- 1,200 a year, four per robot: each joins a bumper skin to one of its sliding pins.
- Datum: the seat face, square to the pin's axis.
- Pin: M6 male end, 8 mm long, with an 11 mm shoulder that is tightened on the seat face.
- Spring round the pin: 12 mm inside, 14.2 mm outside. It presses on the same face with 6 to 12 N.
- Bumper: ABS, 3 mm thick. Its inner side is 13 mm from the datum on the axis and leans 2.5° sideways and 1° in height. The sideways lean is mirrored between left and right.
- It slides 5 mm through a 22 mm hole in a fixed cover.
- Load: up to 80 N along the pin when the robot pushes against a wall.
- Wiped with disinfectant.

The bumper is ABS, so an ABS boss bonds well to it and moves with it in heat. Round rod needs only a square cut, a slanted cut and a hole.

The diameter is 17 mm. That seats the whole 14.2 mm spring and leaves 2.5 mm all round in the cover's hole. The slanted end follows the bumper's inside, so the glue line stays even. Because the rod is round, the same piece turned about its axis fits both left and right slants.

A thread cut in ABS would wear when the pin is tightened. The seat therefore has a 7 mm hole, 9 mm deep, for a melted-in M6 insert 8 mm long. About 4 mm of plastic remain behind it. The 80 N pass from the pin's shoulder into a ring of 11 mm outside and 7 mm inside: 80/56.5 = 1.4 MPa, which is little for ABS.

The part in OpenSCAD (millimetres):

```openscad
// Bumper boss.

$fn = 96;

WALL = 3;
BOND = 0.1;  // glue line between bumper and boss
BASE_PLAN = [182, 197, 48, 10];  // at the top: half width, half depth, corner radius, crown
BASE_DRAFT = 1;
BUMPER_Z = [20, 87];
BUMPER_OUT = 11.5;
PIN_X = 40;
PIN_Z = 56;
BOSS_D = 17;
BOSS_Y = -192;
BOSS_SEAT = 9;
BOSS_L = 40;  // before the slanted end is cut
eps = 0.01;

// Radius of a face that bows out by crown between its corner rounds
function crown_radius(w, r, crown) = (pow(w - r, 2) + pow(crown, 2)) / (2 * crown);

// The bumper's inner front face, less the glue line, at the height of the pin
big = crown_radius(BASE_PLAN[0], BASE_PLAN[2], BASE_PLAN[3]);
inset = WALL + BOND;
face_r = big + BUMPER_OUT - inset + (BUMPER_Z[1] - inset - PIN_Z) * tan(BASE_DRAFT);
face_y = big - BASE_PLAN[1] - sqrt(pow(face_r, 2) - pow(PIN_X, 2));

// The slanted end: its depth on the axis, and its tilt from the crown and the draft together
end_z = face_y - BOSS_Y;
end_tilt = acos(cos(asin(PIN_X / face_r)) * cos(BASE_DRAFT));

module boss() {
    difference() {
        translate([0, 0, -BOSS_L])
            cylinder(d = BOSS_D, h = BOSS_L);

        // slanted end, flush with the bumper's wall
        translate([0, 0, end_z])
            rotate([0, -end_tilt, 0])
                translate([-BOSS_D, -BOSS_D, -BOSS_L])
                    cube([2 * BOSS_D, 2 * BOSS_D, BOSS_L]);

        // pin seat
        translate([0, 0, -BOSS_SEAT])
            cylinder(r = 3.5, h = BOSS_SEAT + eps);
    }
}

boss();
```
